- The fixed journal on which a lamp's head turns about a level arm. Two 1.8 mm leads pass side by side through its middle.
- Datum: the arm's end face, z = 0; the head is toward +z.
- Arm: a 10 mm reamed bore, 13 mm deep. An M3 set screw bears from the side at z = -6.5, at whatever heading the piece is put.
- Turning ring of plated steel: bore 11.5 mm, up to z = 14. A spring pulls its end face against this piece with 334 N. Beyond it the housing's bore is 13.5 mm across, with a 13 mm thrust washer from z = 15.5.
- Stop pin: 2 mm across, 6 mm long, from z = 0.3, centred 5.75 mm off the axis. It must swing 19 degrees each way here, and goes in from the arm's side.
- Greased; 20,000 a year.

It has to run for years against plated steel under 334 N, so I choose brass, turned in one chucking to keep journal and tail in line.

The journal is 11.45 mm, 0.05 under the ring's bore. A 13 mm flange, 1.5 mm thick, takes the spring's pull. Its shear area under the ring is about 54 mm², so it sees 6 MPa.

The tail is 9.95 mm across and 12 mm long, for retaining compound in the reamed bore. A 9 mm groove, 3.15 mm wide, runs right round it at the set screw, so the screw bites at any heading and its burr cannot jam the tail.

A flat-bottomed pocket is milled into one side, 5.7 mm wide, which lets the 2 mm pin swing its 19 degrees each way. It runs out along the tail so that the pin can slide in. The 5 mm bore passes both leads, and its mouths are countersunk.

The model, in OpenSCAD:

```openscad
// Spigot.

$fn = 96;

INSERT_BORE = 10;
GRUB_Z = -6.5;
CHAMFER = 0.6;
WIRE_BORE = 5;
PLAY = 0.05;
SPIGOT_TAIL = 12;
RING_BORE = 11.5;
TRACK_D = 9;                    // the set screw bites in this groove at any heading
TRACK_W = 3.15;
RING_END = 14;
FLANGE_D = 13;
FLANGE_T = 1.5;
PIN_D = 2;
POCKET_END = 8.6;
POCKET_R = 2;
POCKET_SWING = 19;
POCKET_W = 2 * (RING_BORE / 2 - PLAY) * sin(POCKET_SWING) + PIN_D;
POCKET_FLOOR = (RING_BORE / 2 - PLAY) * cos(POCKET_SWING) - PIN_D / 2;
FLANGE_END = RING_END + FLANGE_T;

r = (RING_BORE - PLAY) / 2;
tail = (INSERT_BORE - PLAY) / 2;

module spigot() {
    rotate_extrude()
        polygon([
            [WIRE_BORE / 2 + CHAMFER, -SPIGOT_TAIL], [tail - CHAMFER, -SPIGOT_TAIL], [tail, CHAMFER - SPIGOT_TAIL],
            [tail, GRUB_Z - TRACK_W / 2], [TRACK_D / 2, GRUB_Z - TRACK_W / 2],
            [TRACK_D / 2, GRUB_Z + TRACK_W / 2], [tail, GRUB_Z + TRACK_W / 2],
            [tail, 0], [r, 0], [r, RING_END],
            [FLANGE_D / 2, RING_END], [FLANGE_D / 2, FLANGE_END], [WIRE_BORE / 2 + CHAMFER, FLANGE_END],
            [WIRE_BORE / 2, FLANGE_END - CHAMFER], [WIRE_BORE / 2, CHAMFER - SPIGOT_TAIL]
        ]);
}

// round post with a filleted foot, one for each corner of the pocket
module pocket_corner() {
    fillet = PIN_D / 2;
    rotate_extrude()
        polygon(concat(
            [[0, 0]],
            [for (a = [-90 : 3.75 : 0])
                [POCKET_R - fillet + fillet * cos(a), fillet + fillet * sin(a)]],
            [[POCKET_R, FLANGE_D], [0, FLANGE_D]]
        ));
}

// runs out along the tail, where the pin goes in
module pocket() {
    translate([POCKET_FLOOR, 0, POCKET_END - SPIGOT_TAIL])
        hull()
            for (y = [-1, 1], z = [-1, 1])
                translate([0, y * (POCKET_W / 2 - POCKET_R), z * (SPIGOT_TAIL - POCKET_R)])
                    rotate([0, 90, 0])
                        pocket_corner();
}

difference() {
    spigot();
    pocket();
}
```
